Four of these carry the links that keep a kitchen scale's pan level, which makes 400,000 a year. Each crosses a frame with two 1.5 mm thick steel cheeks, 79 mm apart over their outer faces, through a 1.5 mm hole in each. Inside, a link turns on it by 27° on two plastic bushes with a 1.5 mm bore, each 2 mm long and ending 0.4 mm from its cheek. A load off the pan's centre puts up to 17 N on the pin, half at each bush. Whatever the pin rubs shows up as an error on the dial, so friction has to be as low as it can be, without oil, for ten years in a damp kitchen. The pin must stay put in its frame and go in from one side.

Friction torque grows with the pin's radius, so the pin should be as thin as the load allows. At 1.4 mm each end carries 8.5 N about 1.4 mm from the cheek, a bending stress of 8.5 x 1.4 / 0.27 = 44 N/mm². Strength is no problem, and the 0.1 mm of play lets the bushes turn freely.

Plastic bushes last on a hard, smooth surface that doesn't rust. I choose 420 stainless, hardened to 48 HRC and tumbled bright.

At one end a 2.5 mm head stops against the cheek. Next to it a 1.6 mm knurled neck, as long as the sheet is thick, is pressed into the 1.5 mm hole. It holds the pin still, so only the bushes turn, and it replaces a clip at the far end. The shank passes through the second cheek and stands out 1.5 mm. Head and neck are cold formed from wire, which suits 400,000 a year.

CAD program (CadQuery, mm):

```python
"""Pivot pin."""

import cadquery as cq

LEG_X = 40.5
LEG_T = 2
FRAME_X = LEG_X - LEG_T / 2
FRAME_T = 1.5
PIN_D, PIN_L, PIN_HEAD, PIN_KNURL = 1.4, 2 * FRAME_X, (2.5, 0.6), (1.6, FRAME_T)

result = (
    cq.Workplane("XY", origin=(0, 0, -PIN_HEAD[1]))
    .circle(PIN_HEAD[0] / 2)
    .extrude(PIN_HEAD[1])
    .faces(">Z")
    .workplane()
    .circle(PIN_KNURL[0] / 2)
    .extrude(PIN_KNURL[1])
    .faces(">Z")
    .workplane()
    .circle(PIN_D / 2)
    .extrude(PIN_L)
)
```
